A chair's writing tablet folds 90° about this piece, and only when folded upright may it swing down into the chair's side. Positions are in mm ahead of the swing axis.

- −24 to 8.5: turns in a 16 mm bore. An 8 mm cross pin at −14 limits the fold.
- 10 to 41: a torsion spring lies round it, 16.6 inside. Its front leg, 2.4 wire centred 9.5 from the rod's axis, reaches to 46 and must turn with the rod.
- 48 to 54: a fixed ledge, its face 4 beside the rod's axis. It must block the rod with the board level and let it pass with the board upright.
- A 12 mm fixed boss at 43, centred 17 above the axis, ends the upward swing.
- 83 to 173: joined to a 6 mm steel carrier with a 13.5 mm slot, its top face 2 below the rod's axis.
- Load: 200 N down anywhere on the board, which reaches 333 ahead and 359 sideways.
- 2,000 a year, indoors.

One turned piece does all the jobs in line: a 15.9 mm tail for the bore and spring, a 21 mm cam from 42 to 58.5 mm, and a 14 mm rod out to 173 mm.

The cam is the lock. Its round side reaches 10.5 mm from the axis, so it catches on the ledge when the board is level. A flat milled 3.5 mm from the axis, from 46 to 55.5 mm, faces the ledge when the board is upright and passes it by 0.5 mm. The cam's round side also meets the boss. A 2.6 mm slot in its rear takes the spring's leg.

The worst load, near the board's far corner, puts about 46 N·m of bending and 69 N·m of torsion into the 14 mm rod just ahead of the cam: some 280 MPa. A 3 mm fillet eases that step.

I choose 16MnCr5 bright bar, left unhardened so that it welds to the carrier, and zinc-plate it.

The part in FreeCAD (millimetres):

```python
"""Tablet rod, drawn with the board level: x runs ahead from the swing axis, y up. The round side of the cam lies on the housing's ledge; its flat lets it pass once the board is upright."""

import FreeCAD as App
import Part
from FreeCAD import Vector

ROD_D, ROD_FILLET = 14, 3
ROD_END, TAIL_D = 173, 16
CAM_D, CAM_FLAT, CAM_X, CAM_FLAT_X = 21, 3.5, (42, 58.5), (46, 55.5)
FIT = 0.1  # running clearance, off the shafts
KNUCKLE_X = (-24, 8.5)
CROSS_PIN_X = -14
CROSS_PIN_D = 8
LEG_SLOT = (2.6, 6.5, 8.1)


def window(x, y, z):
    """A box between three pairs of limits."""
    return Part.makeBox(x[1] - x[0], y[1] - y[0], z[1] - z[0], Vector(x[0], y[0], z[0]))


width, length, floor = LEG_SLOT
shafts = [
    Part.makeCylinder(d / 2, x1 - x0, Vector(x0, 0, 0), Vector(1, 0, 0))
    for d, (x0, x1) in ((TAIL_D - FIT, (KNUCKLE_X[0], CAM_X[0])), (CAM_D, CAM_X), (ROD_D, (CAM_X[1], ROD_END)))
]
rod = shafts[0].multiFuse(shafts[1:]).removeSplitter()
ends = [e for e in rod.Edges if e.BoundBox.XMax < KNUCKLE_X[0] + 1 or e.BoundBox.XMin > ROD_END - 1]
rod = rod.makeChamfer(0.5, ends)
for x, r in zip(CAM_X, (0.4, ROD_FILLET)):
    reach = CAM_D / 2 - 1  # takes in the shaft's edge, not the cam's rim
    root = [
        e for e in rod.Edges
        if e.BoundBox.XMin > x - 1 and e.BoundBox.XMax < x + 1 and e.BoundBox.YMax < reach
    ]
    rod = rod.makeFillet(r, root)

rod = (
    rod.cut(window(CAM_FLAT_X, (CAM_FLAT, CAM_D), (-CAM_D, CAM_D)))
    .cut(window((CAM_X[0] - 1, CAM_X[0] + length), (floor, CAM_D), (-width / 2, width / 2)))
    .cut(Part.makeCylinder(CROSS_PIN_D / 2, 2 * TAIL_D, Vector(CROSS_PIN_X, 0, -TAIL_D)))
    .removeSplitter()
)

result = rod
Part.show(result)
```
